Design the carrier between a linear motor's cast winding and the stage's carriage. It passes on 83.3 N and about 50 W, and must be earthed. 400 a year.

Datum: middle of the winding; z from the stage base; cable end at −x.

- Carriage: face at z = 37.5. M3 at x = 30, 14, −2, −18, y = ±7.5; or from both sides at x = 38, 22, 6, −10, z = 34.
- Winding: 90.4 mm long; end turns reach y = ±4.6 and need 0.8 mm of resin.
- Circuit board on top of it: 10.8 mm wide, upper face with liner at z = 36.7. Its key, 3.8 mm wide, reaches y = 8 at x = −24; its tab reaches y = −9.7 from x = −39.5 to −27.6.
- Cable: 5.2 mm over its sleeve, at y = −7, z = 33.8.
- Earth screw: M2 at x = −23.7, y = −7.7.
- Sensor module: M2 at x = −43 and −32, y = 8.5; tongue 18 mm long, below z = 35.
- Track: top at z = 29.2; the carriage may dip 0.5 mm.

Heat and threads point to aluminium. I mill 6061-T6 bar and anodise it, masking the threads and the earth seat so that the tag meets bare metal.

The bar is 92 × 22 × 7 mm: 0.8 mm longer than the winding at each end, and 1.3 mm above the track. An 11 mm channel leaves 0.9 mm of resin beside the end turns and guides the board with 0.1 mm of play a side. Its roof is 0.8 mm thick.

Two legs, 5.5 mm wide, take the carriage threads. The top ones run through the full 7 mm. They leave only 0.5 mm of wall to the channel, and 0.2 mm at its bevelled mouth, the price of an 11 mm channel between rows 15 mm apart. The side threads are 3.8 mm deep, and their drill stops 0.8 mm short of the channel.

A 4 mm keyway in the rear leg sets the board along the travel. The front leg opens into a bay for tab and cable, with a shallower one for the earth screw. The rear corner is cut away for the module's tongue.

The model, in CadQuery:

```python
"""Head. The channel that carries the mounting threads and leads the winding's heat to the host's carriage."""

import cadquery as cq

WIDTH = 22
HEIGHT = 37.5  # at work, where the host's guide holds the forcer 1.3 clear of the track that it would lie on
POLE_PITCH = 16
M3 = 3
M3_PITCH = 0.5
M2, M2_PITCH, M2_CLEAR = 2, 0.4, 2.2
FORCER_L, HEAD_H, HEAD_BEVEL = 92, 7, 0.2
FREE_END, CABLE_END = FORCER_L / 2, -FORCER_L / 2
HEAD_Z = HEIGHT - HEAD_H
TOP_HOLES = [(FREE_END - k * POLE_PITCH, y) for k in range(1, 5) for y in (-7.5, 7.5)]  # M3 on a 16 x 15 grid, for the host's carriage
SIDE_HOLE_X = [FREE_END - (k + 0.5) * POLE_PITCH for k in range(4)]  # M3, on both sides
SIDE_HOLE_Z = HEIGHT - 3.5
SIDE_THREAD, SIDE_DRILL = 3.8, 4.7
HALL_SEAT_X, HALL_SEAT_Y = [CABLE_END + 3, CABLE_END + 14], WIDTH / 2 - 2.5  # for the Hall module's M2 screws
HALL_SEAT_W, HALL_SEAT_DEPTH = 4.8, 1.2
HALL_STEP_L, HALL_STEP_Z = 18, HEIGHT - 2.5  # for that module's tongue
CHANNEL_W, CHANNEL_Z, CHANNEL_BEVEL = 11, HEIGHT - 0.8, 0.3  # takes the upper end turns, and guides the board by its edges
KEYWAY_X, KEYWAY_Y, KEYWAY_W, KEYWAY_R = CABLE_END + 22, 7.2, 4, 1.2  # in the rear leg, for the board's key
BAY_X, EARTH_BAY_X, BAY_Y, BAY_R = CABLE_END + 19, CABLE_END + 25, -10, 1.75  # the cable's bays in the front leg
EARTH_X, EARTH_Y, EARTH_Z = CABLE_END + 22.3, -7.7, 32.8  # the earth screw's seat
EARTH_THREAD, EARTH_DRILL = 3.3, 4


def head_room():
    """The room for the resin in the head, and all that lies below it: the channel with its lead-in, the keyway and the cable's two bays."""
    keyway = (
        cq.Workplane("XY")
        .center(KEYWAY_X, KEYWAY_Y / 2)
        .slot2D(KEYWAY_Y + KEYWAY_W, KEYWAY_W, 90)
        .extrude(CHANNEL_Z)
    )
    keyway_corners = cq.selectors.BoxSelector(
        (KEYWAY_X - KEYWAY_W, CHANNEL_W / 2 - KEYWAY_R, 0),
        (KEYWAY_X + KEYWAY_W, CHANNEL_W / 2 + KEYWAY_R, CHANNEL_Z),
    )
    room = (
        cq.Workplane("XY")
        .rect(FORCER_L, CHANNEL_W)
        .extrude(CHANNEL_Z)
        .union(keyway)
        .edges("|Z")
        .edges(keyway_corners)
        .fillet(KEYWAY_R)
    )
    mouth = (
        cq.Workplane("XY")
        .box(FORCER_L, CHANNEL_W + 2 * CHANNEL_BEVEL, HEAD_Z + CHANNEL_BEVEL, centered=(True, True, False))
        .edges("|X and >Z")
        .chamfer(CHANNEL_BEVEL)
    )
    room = room.union(mouth)
    for end, ceiling in ((BAY_X, CHANNEL_Z), (EARTH_BAY_X, EARTH_Z)):
        bay = (
            cq.Workplane("XY", origin=(CABLE_END, BAY_Y, 0))
            .box(end - CABLE_END, -BAY_Y, ceiling, centered=False)
            .edges("|Z")
            .edges(">X and <Y")
            .fillet(BAY_R)
        )
        room = room.union(bay)
    return room


head = (
    cq.Workplane("XY", origin=(0, 0, HEAD_Z))
    .box(FORCER_L, WIDTH, HEAD_H, centered=(True, True, False))
    .faces("|Z")
    .edges()
    .chamfer(HEAD_BEVEL)
    .cut(head_room())
)
hall_step = cq.Workplane("XY", origin=(CABLE_END, 0, HEAD_Z)).box(
    HALL_STEP_L, WIDTH / 2, HALL_STEP_Z - HEAD_Z, centered=False
)
hall_seats = (  # the Hall screws' seats, open to the rear
    cq.Workplane("XY", origin=(0, 0, HEIGHT))
    .pushPoints([(x, WIDTH / 2) for x in HALL_SEAT_X])
    .slot2D(2 * (WIDTH / 2 - HALL_SEAT_Y) + HALL_SEAT_W, HALL_SEAT_W, 90)
    .extrude(-HALL_SEAT_DEPTH)
)
hall_holes = (
    cq.Workplane("XY", origin=(0, 0, HEAD_Z))
    .pushPoints([(x, HALL_SEAT_Y) for x in HALL_SEAT_X])
    .circle(M2_CLEAR / 2)
    .extrude(HEAD_H)
)
top_holes = (
    cq.Workplane("XY", origin=(0, 0, HEAD_Z))
    .pushPoints(TOP_HOLES)
    .circle(M3 / 2)
    .extrude(HEAD_H)
)
head = head.cut(hall_step).cut(hall_seats).cut(hall_holes).cut(top_holes)

for side in (-1, 1):
    for diameter, depth in ((M3, SIDE_THREAD), (M3 - M3_PITCH, SIDE_DRILL)):
        side_holes = (
            cq.Workplane("XZ", origin=(0, side * WIDTH / 2, 0))
            .pushPoints([(x, SIDE_HOLE_Z) for x in SIDE_HOLE_X])
            .circle(diameter / 2)
            .extrude(side * depth)
        )
        head = head.cut(side_holes)

earth_seat = cq.Workplane("XY", origin=(EARTH_X, EARTH_Y, EARTH_Z))
head = head.cut(earth_seat.circle(M2 / 2).extrude(EARTH_THREAD))
head = head.cut(earth_seat.circle((M2 - M2_PITCH) / 2).extrude(EARTH_DRILL))

result = head
```
